Lamps on a round circuit board should show through a cat toy's dark dome as one soft glow, not as separate points, so they need a cover. The board is 62 mm across and 1.6 thick, with two holes for 2 mm screws on opposite sides at a radius of 22.5 mm, whose bosses below also hold the board; connectors stand on it from a radius of 21.7 mm outward, clear of those holes, and the lamps lie inside that ring. Overhead the dome leaves 20 mm at the centre, no load reaches the cover, and 100,000 toys a year take one each.

Scattering needs a milky material and some distance from the lamps. I use milky polycarbonate in a 1.3 mm wall, which thins to 1.17 on the shoulder between skirt and crown, shaped as a shallow cap: half an ellipse 39 mm across and 8 high on a 3 mm skirt. That keeps its middle 9.7 mm above the board inside and leaves 9 mm to the dome.

The outer radius of 19.5 mm stays 2 mm inside the connectors. Only two ears go further out, to the board's own screw holes. They are 6 mm wide and 1.8 thick, with 2.3 mm holes, so the two screws that fix the board clamp the cover as well and it needs no fastenings of its own.

The cap is open below and its skirt leans 0.7°, so it comes off a plain core in an injection mould.

CAD program (build123d, mm):

```python
"""Diffuser."""

import functools
import math
from build123d import *

DRAFT = 0.7
LEAN = math.tan(math.radians(DRAFT))
SMALL_HOLE = 2.3
BOARD_SCREW_R = 22.5
DIFFUSER_R, DIFFUSER_H, DIFFUSER_SKIRT, DIFFUSER_WALL, EAR_T = 19.5, 8, 3, 1.3, 1.8


@functools.cache
def cupola(r, h, skirt, foot):
    """Half an ellipsoid on a drafted skirt that stands on z = foot."""
    with BuildPart() as body:
        with BuildSketch(Plane.XZ):
            with BuildLine():
                crown = EllipticalCenterArc((0, foot + skirt), r, h, start_angle=0, arc_size=89) @ 1
                Polyline((crown.X, crown.Y), (0, crown.Y), (0, foot), (r + LEAN * skirt, foot), (r, foot + skirt))
            make_face()
        revolve(axis=Axis.Z)
    return body.part


def ears(angles, inner, screw_r, width, z, thickness, root=0):
    """Round-ended tabs with screw holes; they may widen to their root."""
    with BuildSketch(Plane.XY.offset(z)) as plan:
        for angle in angles:
            with Locations(Rot(0, 0, angle) * Pos(screw_r, 0)):
                Circle(width / 2)
                back, half = inner - screw_r, max(root, width) / 2
                Polygon((back, -half), (0, -width / 2), (0, width / 2), (back, half), align=None)
                Circle(SMALL_HOLE / 2, mode=Mode.SUBTRACT)
    extrude(plan.sketch, thickness)


with BuildPart() as diffuser:
    add(cupola(DIFFUSER_R, DIFFUSER_H, DIFFUSER_SKIRT, 0))
    ears((0, 180), DIFFUSER_R - 1, BOARD_SCREW_R, 6, 0, EAR_T)
    add(cupola(DIFFUSER_R - DIFFUSER_WALL, DIFFUSER_H - DIFFUSER_WALL, DIFFUSER_SKIRT, 0), mode=Mode.SUBTRACT)

result = diffuser.part
```
